In a toy's spring launcher, this piece sits between the spring and the missile. It drives the missile out and must itself never leave the tube.

All distances are along the tube, from its closed rear wall.

- Tube: 4.6 mm bore. A stop wall at 21 mm has a 3.5 mm hole for the 3.2 mm missile.
- Missile's tail when cocked: at 10 mm. A child may push it 0.8 mm further while loading.
- Spring: 4 mm outside, 0.3 mm wire, 13 coils, 20 mm free, 0.12 N/mm, seated on the rear wall. It should push with about 1.6 N when cocked and must never be squeezed solid.
- Speed at the stop: about 5.5 m/s, thousands of times.
- Little mass, as it takes energy from the missile. No grease.
- 200,000 a year, two in each toy.

A push of 1.6 N needs the spring squeezed by about 13 mm, to 7 mm long. With the missile's tail at 10 mm, that leaves 3 mm for the head. It is 4.3 mm across at its rear, with 0.15 mm of play a side in the tube, and tapers to 4.2 mm at its face, which leaves 0.35 mm of overlap all round on the stop wall.

Behind the head a 3.1 mm spigot centres the spring, whose inside is 3.4 mm. It tapers into a slim stem that makes the whole piece 9.2 mm long. When the missile is pushed 0.8 mm too far, the stem meets the rear wall with the spring still 6.2 mm long; thirteen coils of wire take up only 3.9 mm.

Acetal slides dry and stands repeated knocks. The plunger weighs about 0.1 g, so it meets the stop with only ½ × 0.0001 × 5.5² = 1.5 mJ. Being round, it is moulded upright, parted at the shoulder where the spring bears.

CAD program (build123d, mm):

```python
"""Plunger."""

import functools
from build123d import *

TUBE_REAR = -18
TUBE_STOP = 3
STROKE = 11
OVERTRAVEL = 0.8
PLUNGER_D = 4.3
PLUNGER_L = 3
SPRING_D = 4
SPRING_WIRE = 0.3


def turned(profile, start=0, end=360):
    """A profile of (radius, height) turned about Z between two angles; a third size rounds that corner."""
    with BuildPart() as solid:
        with BuildSketch(Plane.XZ.rotated((0, 0, start))) as section:
            Polygon(*(corner[:2] for corner in profile), align=None)
            for *corner, radius in (corner for corner in profile if len(corner) == 3):
                fillet(section.vertices().sort_by_distance(corner)[0], radius)
        revolve(axis=Axis.Z, revolution_arc=end - start)
    return solid.part


MISSILE_TAIL = TUBE_STOP - STROKE
SPRING_L = MISSILE_TAIL - PLUNGER_L - TUBE_REAR


@functools.cache
def make_plunger():
    """Along Z, its face at z = 0 and its stem toward -Z; the spigot holds the spring's end, and the stem meets the tube's rear wall before the spring is solid.

    TUBE_REAR and TUBE_STOP count from a point in the tube 18 mm ahead of its rear wall, not from the piece's face.
    """
    spigot, end = SPRING_D / 2 - SPRING_WIRE - 0.15, OVERTRAVEL - SPRING_L - PLUNGER_L
    with BuildPart() as plunger:
        add(turned([(0, 0), (PLUNGER_D / 2 - 0.05, 0), (PLUNGER_D / 2, -PLUNGER_L), (spigot, -PLUNGER_L), (1.2, -PLUNGER_L - 2), (1, end), (0, end)]))
    return plunger.part


result = make_plunger()
```
